Datum: the hinge's axis; the blade points outward when open.

- One of three folding blades on a drum mixer's lower impeller. It pumps thin liquid downward.
- It turns clockwise from above about an upright shaft, whose axis is 15 mm inward. When open it may reach 57 mm from that axis.
- Hinge: 4 mm rivet in a fork with a 5.6 mm gap. The gap's inner wall is a flat, 5 mm inward from the hinge and running from 7 mm below it to 5 mm above. The fork is 12 mm wide over its cheeks. Its outer end is rounded to 5 mm about the hinge, and its underside slopes from there to 7 mm below the hinge at the wall.
- It must stop level when open and straight down when folded, using that wall.
- Spin opens it and gravity folds it. Folded, all three pass a 52.5 mm hole, up and down, without being held.
- Load: 20 N upward; up to 3,000 rpm running free.
- Immersed in water, detergents and solvents.
- 3,000 a year.

The eye is 5 mm wide with a 4.3 mm hole, loose enough to fall by its own weight. A heel with a flat, up to 3.5 mm above the hinge, meets the wall when the blade is level. The 20 N acts about 28 mm out, so the heel presses with roughly 560/3 = 190 N over its 5 mm width. A second flat, 5 mm below the hinge, stops the blade when folded.

The plate is 2 mm thick, hollow underneath and pitched at 22°, so it drives liquid down. The 57 mm radius trims its tip. A shank 7 mm high at the eye twists and thins into the plate.

The leading edge tapers, so the hole's rim folds the blade on the way in. Sloping heel and shoulders do the same on the way out.

This twisted shape, 3,000 times a year in 316, calls for investment casting. Only the eye is drilled.

CAD program (build123d, mm):

```python
"""Narrow blade."""

from math import radians, tan
from build123d import *

COLLAR_BELOW = 7
IMPELLER_D = 114
PIN_R = 15
PIN_D = 4
FORK_R = 5
EYE_W, EYE_R, EYE_HOLE = 5, 4.5, PIN_D + 0.3
HEEL_STOP, HEEL_FLAT = 3.5, (-1.5, 4.5)  # height of the heel's stop face; the ends of its top, to which a ramp leads
BLADE_T, BLADE_ROOT, SHANK_H, SHANK_END = 2, COLLAR_BELOW + 1, 7, 26
NARROW_BLADE = (26, 3, 22, 0), [(17, -10.5, 8), (43, -5.5), (40, 2.5, 2), (12, 7.5, 4)]


def outline(points, plane=Plane.XZ):
    """A face through (u, v) or (u, v, corner radius), drawn on the given plane."""
    face = Face(Wire.make_polygon([p[:2] for p in points]))
    for u, v, r in (p for p in points if len(p) == 3):
        face = face.fillet_2d(r, [face.vertices().sort_by_distance((u, v, 0))[0]])
    return plane * (face if face.normal_at().Z > 0 else -face)


def camber_line(chord, camber, pitch, trail):
    """The middle of a blade's section, as (y, z) about its pin. It leads at -y and is hollow underneath, to pump downward."""
    return Pos(trail, 0) * Rot(0, 0, -pitch) * Edge.make_three_point_arc((-chord / 2, -camber), (0, 0), (chord / 2, -camber))


def heel_top(section):
    """The heel is no lower than the leading edge, so that the gate on it can be cut off flush."""
    return max(FORK_R, (camber_line(*section) @ 0).Y + BLADE_T / 2)


def make_blade(section, plan, machined=True):
    """Investment-cast blade, open along +x about its pin. Its tapered leading edge folds it on the way in through the 52.5 mm hole, its sloping heel and shoulders on the way out."""
    half, high, heel, slope, trail = EYE_W / 2, SHANK_H / 2, heel_top(section), tan(radians(section[2])), section[3]
    with BuildPart() as blade:
        with BuildSketch(Plane.YZ):
            SlotArc(camber_line(*section), BLADE_T)
        extrude(amount=IMPELLER_D / 2)
        with BuildSketch():
            add(outline([(BLADE_ROOT, -half - 0.5), *plan, (BLADE_ROOT, half + 0.5)], Plane.XY))
            with Locations((-PIN_R, 0)):
                Circle(IMPELLER_D / 2, mode=Mode.INTERSECT)
        extrude(amount=IMPELLER_D / 2, both=True, mode=Mode.INTERSECT)
        # The eye has two flats that meet the fork's root: the heel stops it level, the underside folded
        with BuildSketch(Plane.XZ):
            Circle(EYE_R)
            add(outline([(-FORK_R, 2), (-EYE_R, 0), (0, -EYE_R), (2, -FORK_R), (COLLAR_BELOW, -FORK_R), (COLLAR_BELOW, high),
                         (HEEL_FLAT[1], heel, 2), (HEEL_FLAT[0], heel, 2), (-FORK_R, HEEL_STOP, 0.5)], Plane.XY))
        extrude(amount=half, both=True)
        # The shank twists from the eye into the plate
        loft([outline([(-half, -high), (half, -high), (half, high), (-half, high)], Plane.YZ.offset(COLLAR_BELOW)),
              outline([(y + trail, z - y * slope) for y, z in ((-2, -0.5), (2, -0.5), (2, 0.5), (-2, 0.5))], Plane.YZ.offset(SHANK_END))])
        if machined:
            Cylinder(EYE_HOLE / 2, EYE_W, rotation=(90, 0, 0), mode=Mode.SUBTRACT)
    return blade.part


result = make_blade(*NARROW_BLADE)
```
